In a key copier, a yoke moves a tracing pin's holder up and down with the cutter. This part joins that holder to the yoke and guides both in the head. Heights are from the yoke's underside.

- Yoke: 16 mm thick, 24 mm bore. There is room below it down to z = −12.
- Head: a 30 mm bore from z = 16 up to a roof at z = 87, with the carriage raised. Stroke 25 mm; play about 0.03 mm.
- Holder: a ground stem, 14.97 mm in diameter, from z = −31 to 61. It slides 1 mm and needs a long, close guide.
- Above the stem an M20 × 1 level screw, 12 mm long, sits at z = 62. It is turned from above and set up to 6.5 mm either way.
- An M6 screw in the yoke, at z = 8 on the rear side, must reach the stem.
- Upward thrust from the stem through the level screw: 1,240 N at worst.
- 1,500 a year; dry, with fine chips.

Guide, clamp seat and thread must share one axis, so this is one turned piece of C45 with ground running faces.

The outside is 29.97 mm for the head's 30 mm bore. It ends at z = 84, 3 mm under the roof. A step to 23.98 mm enters the yoke and leaves a shoulder on its top face. Thrust pushes the tube upward, off that shoulder, so an M20 × 1 end below the yoke takes a lock nut. At its relief groove the section is π/4 × (18.6² − 15²) = 95 mm², and 1,240 N gives 13 MPa.

The 15 mm bore guides the stem over 60 mm, from z = −8 to 52. Above it the tube opens out, and an M20 × 1 thread runs from z = 55 to the top. That holds the level screw over its full 12 mm at both ends of its setting.

A 6.6 mm side hole at z = 8 lets the M6 screw through to the stem.

The part in FreeCAD (millimetres):

```python
"""Tracer tube."""

import FreeCAD as App
import Part
from FreeCAD import Vector

GUIDE_PLAY = 0.03
YOKE_H = 16
TUBE_D = 30
TUBE_SPIGOT = 24
TUBE_H = 84
TUBE_NOSE = 8
STEM_D = 15
LEVEL_D = 20
EDGE = 0.5

TUBE_THREAD_L, TUBE_ROOM, TUBE_RELIEF = 29, 32, (LEVEL_D - 1.4, -1, 1)
TUBE_LOCK_HOLE = (6.6, 6)  # diameter, depth

nose_r = LEVEL_D / 2
spigot_r = (TUBE_SPIGOT - 0.02) / 2
tube_r = (TUBE_D - GUIDE_PLAY) / 2
relief_d, relief_z0, relief_z1 = TUBE_RELIEF

# Stepped outside with its chamfers and the relief groove behind the nose
profile = Part.makePolygon([
    Vector(0, 0, -TUBE_NOSE),
    Vector(nose_r - EDGE, 0, -TUBE_NOSE),
    Vector(nose_r, 0, -TUBE_NOSE + EDGE),
    Vector(nose_r, 0, relief_z0),
    Vector(relief_d / 2, 0, relief_z0),
    Vector(relief_d / 2, 0, relief_z1),
    Vector(spigot_r - EDGE, 0, relief_z1),
    Vector(spigot_r, 0, relief_z1 + EDGE),
    Vector(spigot_r, 0, YOKE_H),
    Vector(tube_r - EDGE, 0, YOKE_H),
    Vector(tube_r, 0, YOKE_H + EDGE),
    Vector(tube_r, 0, TUBE_H - EDGE),
    Vector(tube_r - EDGE, 0, TUBE_H),
    Vector(0, 0, TUBE_H),
    Vector(0, 0, -TUBE_NOSE),
])
tube = Part.Face(profile).revolve(Vector(0, 0, 0), Vector(0, 0, 1), 360)

# Stem bore, room for the level and its thread
for d, depth in (
    (STEM_D, TUBE_H + TUBE_NOSE),
    (LEVEL_D - 1, TUBE_ROOM),
    (LEVEL_D, TUBE_THREAD_L),
):
    tube = tube.cut(Part.makeCylinder(d / 2, depth, Vector(0, 0, TUBE_H - depth)))

# Lock hole, through the back wall of the spigot only
lock_d, lock_depth = TUBE_LOCK_HOLE
lock_hole = Part.makeCylinder(
    lock_d / 2, lock_depth, Vector(0, TUBE_SPIGOT / 2, YOKE_H / 2), Vector(0, -1, 0)
)

result = tube.cut(lock_hole)
Part.show(result)
```
